Forty tyres a year go onto the wheels of a small balancing robot that rocks itself upright on short carpet, so grip matters more than anything else. The rim is 52 mm in diameter and 18 mm wide. Round it runs a groove 0.8 mm deep, 4 mm wide at its floor and 5.6 mm at its mouth, with its middle 10 mm from the rim's inner end. Against the rim's outer end lies a disc that does not turn, 47 mm in diameter and 2 mm thick. The axle has to stand about 30 mm above the floor. A wheel drives with up to 0.107 N m and carries 2.3 N, or 28 N when somebody leans on the robot. The tyre must come off by hand.

Natural rubber grips well and stretches, so the tyre needs no glue. Its bore is 50.8 mm on a 52 mm rim, a stretch of 2.4 %. With a modulus of about 2 MPa that presses it on with roughly 20 N in all, and the drive pulls at the rim with only 0.107 / 0.026 = 4 N. A rib inside the bore drops into the rim's groove and keeps the tyre from walking sideways.

The tread is 60 mm across at a slightly crowned middle and 20 mm wide. It reaches 2 mm past the rim's outer end, where the bore clears the fixed disc by at least (50.8 - 47) / 2 = 1.9 mm all round. Forty wedge notches on each shoulder cut it into blocks that can bite into carpet pile, while a middle band stays whole for smooth running, with two fine ring grooves.

It is pressed in a two-plate mould that parts on the tread's middle. The notches open toward the sides, so they draw freely, and the rubber strips off the shallow ring grooves.

The part in build123d (millimetres):

```python
"""Tyre, about the z axis. z = 0 is its middle, which sits 10 mm from the rim's inner end."""

from build123d import *

TYRE_D, TYRE_W, TYRE_SIDE_R, SHOULDER_R, SHOULDER_W, CROWN_R, CROWN_W = 60, 20, 26.2, 28.2, 18, 29, 15.5
TREAD_NOTCHES, TREAD_BAND, TREAD_NOTCH_W, TREAD_NOTCH_R = 40, 7.5, 1.9, 26.6
TREAD_RING_AT, TREAD_RING_W, TREAD_RING_H = 2, 0.8, 0.3
RIM_D = 52
RIB_H = 0.8
RIB_W = 4
STRETCH = 1.2
LEAD_IN = 0.3

bore, crown = (RIM_D - STRETCH) / 2, TYRE_D / 2
with BuildPart() as tyre:
    with BuildSketch(Plane.XZ):
        with BuildLine():
            Polyline((CROWN_R, CROWN_W / 2), (SHOULDER_R, SHOULDER_W / 2), (TYRE_SIDE_R, TYRE_W / 2), (bore + LEAD_IN, TYRE_W / 2),
                     (bore, TYRE_W / 2 - LEAD_IN), (bore, RIB_W / 2 + RIB_H), (bore - RIB_H, RIB_W / 2), (bore - RIB_H, 0))
            mirror(about=Plane.XZ)
            ThreePointArc((CROWN_R, CROWN_W / 2), (crown, 0), (CROWN_R, -CROWN_W / 2))
        make_face()
        with Locations((crown, -TREAD_RING_AT), (crown, TREAD_RING_AT)):
            Polygon((-TREAD_RING_H, 0), (0, -TREAD_RING_W / 2), (0, TREAD_RING_W / 2), align=None, mode=Mode.SUBTRACT)
    revolve(axis=Axis.Z)
    # Wedge notches cut each shoulder into blocks
    with BuildPart(mode=Mode.PRIVATE) as notch:
        for z, root, width in ((TREAD_BAND / 2, crown - 0.8, TREAD_NOTCH_W / 2), (TYRE_W / 2 + 0.1, TREAD_NOTCH_R, TREAD_NOTCH_W)):
            with BuildSketch(Plane.XY.offset(z)):
                Polygon((root, -width * 0.4), (crown + 1, -width * 0.65), (crown + 1, width * 0.65), (root, width * 0.4), align=None)
        loft(ruled=True)
    with PolarLocations(0, TREAD_NOTCHES), Locations(Rot(0, 0, 0), Rot(180, 0, 0)):
        add(notch.part, mode=Mode.SUBTRACT)

result = tyre.part
```
